- Carries the rear edge of a prosthetic hand's glove, and hides the coupling behind the wrist.
- Axes from the wrist's bending axis: z toward the fingers, x to the thumb side, y out of the back of the hand.
- Coupling body: rear face at z −38, with M2.5 threads at x ±8, y ±16.6. A round nose of 29 mm runs back from it to z −46.5.
- Two 8 mm release buttons on the sides, centred at z −30.
- The glove is 1.2 mm thick. Its outside is an ellipse 62 mm wide, from y −33 to 24.5 at z −48.5 and from −30.5 to 25 at z −33.
- The socket ends at z −49.5 and the hand turns against it. A switch in that face, at x 24.2, y 0, needs a 3 × 2 mm magnet opposite.
- Light loads: the glove's stretch, and sleeves. Sweat and splashes.
- Yearly need: 300.

The glove's shape asks for a tapering ellipse that sits off centre, with a web inside. Sintered nylon makes that in one piece, and 300 a year would hardly repay a mould.

The shell is 1.4 mm thick and lies just under the glove. It runs from z −48.5, 1 mm short of the socket, to z −35, 1 mm short of the release buttons.

A 2 mm web lies against the coupling body's rear face. Its four holes are 2.9 mm for M2.5 screws, since printed holes vary more than drilled ones. The 29.6 mm opening leaves 0.3 mm all round the nose.

A 9.4 mm boss grows from web and wall at x 24.2. A pocket 3.3 mm wide and 2 mm deep in its end puts the magnet flush with the rim, 1 mm from the switch's face.

The part in CadQuery (millimetres):

```python
"""Wrist cover."""

import cadquery as cq

FREE = 0.3
GLOVE_WALL = 1.2
UNDER_GLOVE = GLOVE_WALL + 0.02
SHELL_WALL = 1.4
CUFF_ROWS = [(-95, 31, -41, 23), (-79.5, 31, -38.5, 23.5), (-64, 31, -36, 24), (-48.5, 31, -33, 24.5), (-33, 31, -30.5, 25), (-16, 31, -27, 25.5), (-2, 30.5, -25, 27)]
CUFF_RIM = 3  # rings of the glove, counted from the first cuff row
RING_OD = 46
NOSE = 29
COUPLING_REAR = -38
COVER_FRONT, COVER_WEB, COVER_HOLE = -35, 2, 2.9  # ISO 273 medium, as the holes are printed
WRIST_BOLTS = [(8, 16.6), (-8, 16.6), (-8, -16.6), (8, -16.6)]
MAGNET = (3, 2)
ROTATION_INDEX = RING_OD / 2 + 1.2  # how far from the forearm's axis its magnet and switch lie


def rod(d, z0, z1, at=((0, 0),)):
    """Round bosses along z, one at each point."""
    return cq.Workplane("XY", origin=(0, 0, z0)).pushPoints(at).circle(d / 2).extrude(z1 - z0)


def cone(depth):
    rings = [
        cq.Wire.makeEllipse(
            half - depth,
            (high - low) / 2 - depth,
            cq.Vector(0, (low + high) / 2, z),
            cq.Vector(0, 0, 1),
            cq.Vector(1, 0, 0),
        )
        for z, half, low, high in CUFF_ROWS[CUFF_RIM:CUFF_RIM + 2]
    ]
    return cq.Workplane(obj=cq.Solid.makeLoft(rings))


web = cone(UNDER_GLOVE + SHELL_WALL / 2).intersect(rod(80, COUPLING_REAR - COVER_WEB, COUPLING_REAR))
rim, index = CUFF_ROWS[CUFF_RIM][0], [(ROTATION_INDEX, 0)]

result = (
    cone(UNDER_GLOVE)
    .cut(cone(UNDER_GLOVE + SHELL_WALL))
    .cut(rod(80, COVER_FRONT, 0))
    .union(web)
    .union(rod(9.4, rim, COUPLING_REAR, index))
    .cut(rod(MAGNET[0] + FREE, rim, rim + MAGNET[1], index))
    .cut(rod(NOSE + 2 * FREE, rim, COUPLING_REAR))
    .cut(rod(COVER_HOLE, COUPLING_REAR - COVER_WEB, COUPLING_REAR, WRIST_BOLTS))
)
```
